Job: carry eight magnets on a servo motor's shaft and close their flux. Two cores sit end to end on each rotor, so 100,000 a year.

The shaft seat is 16.007 to 16.015 mm. One key, 3 mm wide, rises to 9.2 mm from the axis and reaches 10 mm into each core. The magnets are flat-bottomed loaves, 15 mm long, 8.5 mm wide, 2.8 mm thick in the middle and 1.5 mm at the edges. Their crowns must lie 14.3 mm from the axis, where a thin wrap goes round them.

To cut cogging, the second row of magnets must stand 7.5° round from the first, on the same key. Peak torque is 1.9 Nm for the pair, top speed 4500 rpm. The magnets are bonded on and need locating while the glue sets.

The magnets turn with the core, so its flux hardly changes and solid soft iron will do. Pressing and sintering gives flats, ribs and keyway in one stroke; only the bore is ground afterwards.

The flats lie 14.3 - 2.8 = 11.5 mm from the axis. Between them stand ribs out to 12.8 mm, about 0.6 mm above the flats' edges. They leave each magnet 0.1 mm of play and stay below its 1.5 mm edges.

One tool makes both cores. The flats are turned 3.75° from the keyway, so a core that is turned over stands 7.5° from its partner. Both ends of the bore have a 0.4 mm lead-in, as either may go on first.

The bore is 16 mm, JS5, lightly tight on the shaft. The keyway is 3.02 mm wide and reaches 9.4 mm, which leaves 2 mm of iron under the flats. At peak the key's side carries about 10 MPa.

The part in build123d (millimetres):

```python
"""Rotor core."""

from build123d import *

lead_in = 0.4
lamination_t = 0.5
laminations = 60
stack_length = laminations * lamination_t
poles, skew, core_flat_r, core_rib_r, core_bore_d = 8, 7.5, 11.5, 12.8, 16
magnet_w = 8.5
magnet_t = 2.8
magnet_play = 0.1
core_length = stack_length / 2
small_key_w = 3
small_keyway_depth = 1.4
small_key_play = 0.02


def half_section(*corners):
    """An outline of (radius, z) corners, to be revolved about z; a third number rounds the corner."""
    with BuildSketch(Plane.XZ) as section:
        Polygon(*[c[:2] for c in corners], align=None)
        for r, z, radius in (c for c in corners if len(c) == 3):
            fillet(section.vertices().sort_by_distance((r, z, 0))[0], radius)
    return section.sketch


def keyed_bore(d, stock=0):
    """A bore with its keyway on +y."""
    with BuildSketch() as bore:
        Circle(d / 2 - stock)
        Rectangle(small_key_w + small_key_play, d / 2 + small_keyway_depth, align=(Align.CENTER, Align.MIN))
    return bore.sketch


def core_outline():
    with BuildSketch() as outline:
        Circle(core_rib_r)
        with PolarLocations(core_flat_r, poles, skew / 2):
            Rectangle(magnet_t, magnet_w + magnet_play, align=(Align.MIN, Align.CENTER), mode=Mode.SUBTRACT)
    return outline.sketch


def bore_lead_ins(d, length):
    """The bore's section with a chamfer at each end."""
    return half_section((0, 0), (d / 2 + lead_in, 0), (d / 2, lead_in), (d / 2, length - lead_in), (d / 2 + lead_in, length), (0, length))


with BuildPart() as core:
    extrude(core_outline(), core_length)
    extrude(keyed_bore(core_bore_d), core_length, mode=Mode.SUBTRACT)
    revolve(bore_lead_ins(core_bore_d, core_length), Axis.Z, mode=Mode.SUBTRACT)

result = core.part
```
